Two brackets at the tail of a small quadcopter, each 4 mm thick, must be tied together with their inner faces 19.6 mm apart. Two cross members do this, 5.5 mm apart between axes, and also carry a plastic block that holds the aerials and the battery leads and will be drilled to suit them. Each bracket has a 2.2 mm hole on either axis for an M2 x 8 screw; a 20 N tug on the leads, 16.6 mm above the lower axis, can put 60 N on the middle of the upper member, and 6,000 are needed a year.

The length between the faces sets the brackets' spacing, so the ends must be square and true: a turned part, faced to 19.6 mm. Round bar also lets the block be fitted by plain drilling.

I use 4 mm bright bar in 6061. It leaves 1 mm of wall round an M2 thread, and 1.5 mm between the two posts for the block's material. A 60 N pull in the middle bends it to 60 x 19.6 / 4 / 6.3 = 47 MPa, which is low for this alloy.

Both ends are tapped 4.8 mm deep. An M2 x 8 screw through a 4 mm bracket uses 4 mm of that. The holes are blind, so the middle stays solid. Chamfers of 0.3 mm lead the post into its push fit in the block.

CAD program (CadQuery, mm):

```python
"""Tail post."""

import cadquery as cq

M2 = 2
WASHER_T = 0.3
TAP_DRILL, TAP_DEPTH, DRILL_DEPTH = 1.6, 4.8, 5.7
CAMERA_W = 19  # micro FPV camera standard
SIDE_IN = CAMERA_W / 2 + WASHER_T
POST_D = 4
POST_CHAMFER = 0.3


def blind_thread():
    """The room of a blind M2 hole: thread, core hole and drill point, downward from z = 0."""
    return (
        cq.Workplane("XZ")
        .polyline([(0, 0), (M2 / 2, 0), (M2 / 2, -TAP_DEPTH), (TAP_DRILL / 2, -TAP_DEPTH), (TAP_DRILL / 2, -DRILL_DEPTH),
                   (0, -DRILL_DEPTH - 0.3 * TAP_DRILL)])
        .close()
        .revolve(360, (0, 0), (0, 1))
    )


hole = blind_thread()
post = (
    cq.Workplane("XY")
    .circle(POST_D / 2)
    .extrude(SIDE_IN, both=True)
    .faces("<Z or >Z")
    .edges()
    .chamfer(POST_CHAMFER)
    .cut(hole.translate((0, 0, SIDE_IN)))
    .cut(hole.rotate((0, 0, 0), (1, 0, 0), 180).translate((0, 0, -SIDE_IN)))
)

result = post
```
